Two cameras must keep their place round an ultrasound probe that floats up and down between them. Design the part that joins them to the robot's head. We need 20 a year.

Datum: the probe's axis, z = 0 at the underside of the head's bracket; x right, y to the rear.

- Bracket: M4 screws come down at (-23, -18) and (-23, 2), reaching z = -8.
- The probe's holder is 37 mm square with 14 mm corner radii. It rises 25 mm and must pass freely. At rest it hangs by a foot at x -10 to 6 that reaches back to y = 22.5, with its underside at z = 0. It weighs 1.7 N with the probe.
- Camera mounts: one on a face at x = 23.5, M3 screws at y = -24 and -8, z = -7; one on a face at y = 23.5, M3 at x = 4 and 20, z = -5. The screws reach in 4 mm.
- A microswitch on the same rear face: M2 at x = -22.75 and -16.25, z = -2.5.

A closed ring round the probe holds both camera faces square to each other. It is milled from aluminium plate in two set-ups, so the threads are cut straight into the metal and the cameras keep their calibration. The side threads are cut in a jig.

The opening is 38.4 mm wide, which leaves the holder 0.7 mm on each side. Right and rear bars are 4.3 mm thick, enough for the 4 mm that the camera screws reach in. The rear bar's top is also the ledge for the probe's foot, which overlaps it by 3.3 mm.

The left bar is 7.8 mm wide, because the two M4 screws that carry the whole ring go down into it. Their threads are 10 mm deep, and the drilled holes end within the ring's 16 mm height. In front the opening runs on to y = -31 and leaves a 6 mm bar.

The part in build123d (millimetres):

```python
"""Camera frame."""

from build123d import *

PITCH = {2: 0.4, 2.5: 0.45, 3: 0.5, 4: 0.7}
RIGHT = (1, 0, 0)
BACK = (0, 1, 0)
HOLDER_HALF = 18.5
HOLDER_PLAY = 0.7
TOUCH_X = -19.5
TOUCH_Z = -2.5
TOUCH_PITCH = 6.5
FRAME_X, FRAME_Y, FRAME_H, FRAME_BAR = (-27, 23.5), (-37, 23.5), 16, 6
FRAME_HOLES = [(-23, -18), (-23, 2)]
WEDGE_HOLE = 8
WEDGE_HOLE_Z = -7
WEDGE_AT = (-16, 12)  # along the frame's right and rear side
REAR_RISE = 2  # the rear camera stands this much higher than the right one


def spots(points, way):
    """Places on a face whose outward normal is way."""
    return [Plane(p, z_dir=way).location for p in points]


def level(points, z):
    return [(x, y, z) for x, y in points]


def both(half):
    return -half, half


def block(xs, ys, zs, mode=Mode.ADD):
    with Locations((xs[0], ys[0], zs[0])):
        Box(xs[1] - xs[0], ys[1] - ys[0], zs[1] - zs[0], align=Align.MIN, mode=mode)


def rounded(xs, ys, z, radius):
    """A rectangle with round corners, at height z."""
    with BuildSketch(Plane.XY.offset(z)) as sketch:
        with Locations((sum(xs) / 2, sum(ys) / 2)):
            RectangleRounded(xs[1] - xs[0], ys[1] - ys[0], radius)
    return sketch.sketch


def bore(d, depth, places):
    with Locations(*places):
        Cylinder(d / 2, depth, align=(Align.CENTER, Align.CENTER, Align.MAX), mode=Mode.SUBTRACT)


def tapped(size, depth, places):
    """A blind thread, drilled three pitches deeper."""
    bore(size, depth, places)
    bore(size - PITCH[size], depth + 3 * PITCH[size], places)


TOUCH_HOLES = [(TOUCH_X + x, TOUCH_Z) for x in both(TOUCH_PITCH / 2)]
FRAME_THREADS = [  # size, depth, face, points
    (3, 6, RIGHT, [(FRAME_X[1], WEDGE_AT[0] + s, WEDGE_HOLE_Z) for s in both(WEDGE_HOLE)]),
    (3, 6, BACK, [(WEDGE_AT[1] + s, FRAME_Y[1], WEDGE_HOLE_Z + REAR_RISE) for s in both(WEDGE_HOLE)]),
    (2, 6, BACK, [(x, FRAME_Y[1], z) for x, z in TOUCH_HOLES]),
]
FRAME_TAP = 10

with BuildPart() as frame:
    block(FRAME_X, FRAME_Y, (-FRAME_H, 0))
    inside = HOLDER_HALF + HOLDER_PLAY
    extrude(rounded(both(inside), (FRAME_Y[0] + FRAME_BAR, inside), -FRAME_H, 5), FRAME_H, mode=Mode.SUBTRACT)
    tapped(4, FRAME_TAP, level(FRAME_HOLES, 0))
    for size, depth, outward, points in FRAME_THREADS:
        tapped(size, depth, spots(points, outward))

result = frame.part
```
